- Outward-facing half of a hollow carrying handle on a pool cleaner; it closes over a foam float.
- Datum: the seam plane, midway between the legs, level with the leg ends.
- Each leg end sits on a foot 262 mm from the other. The foot is 56 mm across, with a neck 48.7 mm across that enters the leg by 7 mm.
- Each foot has a lug centred on the seam, 3.7 to 4 mm thick between the halves, with a 4 mm hole 17 mm up.
- The inner half offers pilot holes for 3.5 mm screws behind both lugs and at 68 mm up, 68 mm either side of the middle. At the latter two, 7.5 mm bosses stand 2 mm over the seam.
- One wet hand lifts 250 N, at 30 degrees to the seam plane; the two halves share it.
- Sun, chlorinated water, knocks.
- 8,000 a year.

The feet set a 56 mm tube at the legs. That is too thick to hold, so the crossbar necks down to a grip 31 mm in diameter and 97 mm long, with rounded shoulders.

The grip is the weakest section. Taking the full 262 mm as a simple span, this half's share gives about 7.3 MPa along the seam plane and 12.5 MPa across it. That is 20 MPa together at most, and PVC carries it with a 3.5 mm wall. The wall also leaves the inside free for foam.

The half is moulded and parts at the seam, so the shell draws without slides. Four bosses, 12 mm across at their ends, take the screws, whose heads sink in 8 mm wells out of the hand's way. Each head bears on 3 mm of plastic. At the two grip screws, 7.8 mm recesses take the inner half's bosses and locate the seam.

CAD program (build123d, mm):

```python
"""Handle outer half. X runs from leg to leg, Y up the legs and Z outward from the seam; the origin is 27 mm below the leg ends."""

import math
from functools import cache
from build123d import *

PIN_DRAFT = 0.6
TAPPING = {2.9: (2.4, 3.3, 5.5, 2.4), 3.5: (2.9, 4.0, 6.6, 2.9), 4.2: (3.5, 4.7, 8.0, 3.5)}
TUBE_R, GRIP_R, GRIP_BLEND, HANDLE_WALL = 28, 15.7, 6, 3.5
LEG_U, SEAM_V, GRIP_V, BEND_R, GRIP_U, SHOULDER_U = 131, 27, 95, 52, 48.5, 62.5
LUG_V = 44
LUG_T = 4
GRIP_SCREW_U = 68


def tan(angle):
    return math.tan(math.radians(angle))


def turned(*points):
    """The outline (r, z) revolved about z; a third number rounds that corner."""
    with BuildPart() as form:
        with BuildSketch(Plane.XZ) as section:
            Polygon(*[point[:2] for point in points], align=None)
            for r, z, radius in (point for point in points if len(point) > 2):
                fillet(section.vertices().sort_by_distance((r, z))[0], radius)
        revolve(axis=Axis.Z)
    return form.part


def peg(d, z0, z1, draft=PIN_DRAFT):
    """A boss or core pin, d across at z0, that grows by its draft toward z1."""
    return turned((0, z0), (d / 2, z0), (d / 2 + abs(z1 - z0) * tan(draft), z1), (0, z1))


def rod(d, z0, z1):
    return peg(d, z0, z1, 0)


def clearance(d, z0, z1):
    return rod(TAPPING[d][1], z0, z1)


def mirrored(points):
    """A closed outline from its right half."""
    return [*points, *[(-x, y) for x, y in reversed(points) if x]]


@cache
def handle_form(inset):
    """Half a handle as a solid, inset under its skin."""
    r, grip, slip = TUBE_R - inset, GRIP_R - inset, inset * 0.4
    with BuildPart() as form:
        with BuildSketch() as bar:
            with Locations((0, GRIP_V)):
                Polygon(*mirrored([(LEG_U - BEND_R, 0), (LEG_U - BEND_R, r), (SHOULDER_U + slip, r), (GRIP_U + slip, grip)]), align=None)
            for u, radius in ((SHOULDER_U, GRIP_BLEND - inset), (GRIP_U, GRIP_BLEND / 2 + inset)):
                fillet([v for v in bar.vertices() if abs(abs(v.X) - u - slip) < 0.01], radius)
        revolve(axis=Axis((0, GRIP_V, 0), (1, 0, 0)), revolution_arc=180)
        for s in (1, -1):
            with BuildSketch(Plane.XZ.offset(BEND_R - GRIP_V)) as section:
                with Locations((s * LEG_U, 0)):
                    Circle(r)
                split(bisect_by=Plane.XZ, keep=Keep.BOTTOM)
            revolve(axis=Axis((s * (LEG_U - BEND_R), GRIP_V - BEND_R, 0), (0, 0, s)), revolution_arc=90)
            extrude(section.sketch, amount=GRIP_V - BEND_R - SEAM_V, dir=(0, -1, 0))
    return form.part


LUG_SCREWS = [(s * LEG_U, LUG_V) for s in (-1, 1)]
GRIP_SCREWS = [(s * GRIP_SCREW_U, GRIP_V) for s in (-1, 1)]
HANDLE_SEAT = LUG_T / 2 + 3

with BuildPart() as half:
    add(handle_form(0))
    add(handle_form(HANDLE_WALL), mode=Mode.SUBTRACT)
    for places, low in ((LUG_SCREWS, LUG_T / 2), (GRIP_SCREWS, 0)):
        for u, v in places:
            add(Pos(u, v) * peg(12, low, TUBE_R) & handle_form(HANDLE_WALL / 2))
    with Locations(*LUG_SCREWS, *GRIP_SCREWS):
        add(peg(8, HANDLE_SEAT, TUBE_R + 1), mode=Mode.SUBTRACT)
        add(clearance(3.5, -1, HANDLE_SEAT), mode=Mode.SUBTRACT)
    with Locations(*GRIP_SCREWS):
        add(rod(7.8, 0, 2), mode=Mode.SUBTRACT)  # takes the other half's boss

result = half.part
```
